Each of a homogenizer's two detachable probes has its own shaft, 6,000 a year in all, which carries 0.08 N·m from the motor's coupling to the rotor at up to 22,000 rpm, is wetted by the sample and is autoclaved at 121 °C. Measured upward from the rotor's seat, the rotor has an M4 thread below 0 and a 4.9 mm centring bore up to 1.5 mm; a plastic bush, 4.96 mm in bore, spans 2.1 to 10.4 mm, and a 5 × 11 × 5 mm ball bearing that takes the thrust stands from 109.4 to 114.4 mm. The shaft runs in a tube, 9 mm in bore up to the ball bearing, that ends at 130.4 mm, and a coupling with a 5 mm bore comes down to 118.4 mm and drives a 1.5 × 8 mm cross pin at 125.4 mm, without being exactly in line.

Whirling is the first worry in a thin shaft at 22,000 rpm. With 6.35 mm between supports 106 mm apart, the bare shaft's first critical speed is π/2 × (0.00635 / 4) × 4,930 / 0.106² = 1,100 per second, or 66,000 rpm, three times the running speed.

The material is 316, for sample and autoclave. The body keeps the bar's 6.35 mm; only the ends are turned, and the pin's hole is drilled across.

The lower journal is 4.88 mm, which leaves 0.08 mm in the bush for a film of liquid and 0.02 mm in the rotor's bore to centre it. It is 11 mm long, so the step above stays 0.6 mm off the bush and the ball bearing alone takes the thrust. That bearing is pressed on a 5.005 mm seat against a shoulder.

The nose is 4.6 mm, 0.2 mm clear all round in the coupling, so only the pin touches and small misalignment does no harm. Its tapered point finds the bore. The shaft ends 1 mm inside the tube.

The thinnest section, the 3.02 mm thread relief, sees 16 × 80 / (π × 3.02³) = 15 MPa.

The model, in FreeCAD:

```python
"""Probe shaft. Runs in the ball bearing in the shank and in the bush in the stator."""

from math import radians, tan
import FreeCAD as App
import Part
from FreeCAD import Vector

NOSE_BORE = 5
RAMP = 30
TUBE_L = 126.5
MOUTH_L = 16
BEARING_BORE = 5
BEARING_W = 5
SHAFT_SEAT = BEARING_BORE + 0.005  # k6: the shaft hangs in the inner ring by this fit
STATOR_STUD = 6.5
STATOR_L = 13.5
CHAMBER_L = 12
ROTOR_THREAD = 4
ROTOR_PITCH = 0.7
ROTOR_STUD = 5.5
ROTOR_RELIEF = 1.3
PILOT_BORE, PILOT_L = 4.9, 1.5  # the journal's end centres the rotor
END_PLAY = 0.6
BUSH_FLANGE_T = 1.5
BUSH_PROUD = 0.3
SHAFT_D, JOURNAL_D = 6.35, PILOT_BORE - 0.02
NOSE_D, NOSE_POINT, NOSE_SUNK = NOSE_BORE - 0.4, 2, 1  # the nose floats in the coupling and ends inside the tube
PIN_D = 1.5
PIN_BACK = 4
EDGE = 0.5  # usual chamfer
NOSE_L = MOUTH_L - NOSE_SUNK
BUSH_Z = STATOR_STUD - BUSH_FLANGE_T
BUSH_L = BUSH_Z + STATOR_L - CHAMBER_L + BUSH_PROUD
ROTOR_TOP = BUSH_Z - BUSH_L - END_PLAY
SHAFT_Z = ROTOR_TOP - PILOT_L
JOURNAL_L = STATOR_STUD + END_PLAY - SHAFT_Z
SHAFT_L = TUBE_L - NOSE_SUNK - SHAFT_Z  # from the rotor's shoulder to the point


def revolved(*outline):
    """A half section of (radius, z) points, turned about z."""
    points = [Vector(r, 0, z) for r, z in outline]
    face = Part.Face(Part.makePolygon(points + points[:1]))
    return face.revolve(Vector(0, 0, 0), Vector(0, 0, 1), 360)


def root(thread, pitch):
    """Diameter of a thread's relief and of its chamfer's small end."""
    return thread - 1.4 * pitch


def lean(height, angle):
    return height * tan(radians(angle))


def nose_outline():
    """The shaft's point, nose and bearing seat, as (radius, z) from the point."""
    nose, seat, shoulder = NOSE_D / 2, SHAFT_SEAT / 2, -NOSE_L - BEARING_W
    return [(nose - lean(NOSE_POINT, RAMP), 0), (nose, -NOSE_POINT), (nose, EDGE - NOSE_L), (seat, -NOSE_L), (seat, shoulder), (SHAFT_D / 2, shoulder)]


thread, tip = ROTOR_THREAD / 2, root(ROTOR_THREAD, ROTOR_PITCH) / 2
shaft = revolved((0, -ROTOR_STUD), (tip, -ROTOR_STUD), (thread, thread - tip - ROTOR_STUD), (thread, -ROTOR_RELIEF),
                 (tip, -ROTOR_RELIEF), (tip, 0), (JOURNAL_D / 2, 0), (JOURNAL_D / 2, JOURNAL_L),
                 (SHAFT_D / 2, JOURNAL_L), *[(r, SHAFT_L + z) for r, z in reversed(nose_outline())], (0, SHAFT_L))
pin_hole = Part.makeCylinder(PIN_D / 2, 2 * SHAFT_D, Vector(0, -SHAFT_D, SHAFT_L - PIN_BACK), Vector(0, 1, 0))

result = shaft.cut(pin_hole)
Part.show(result)
```
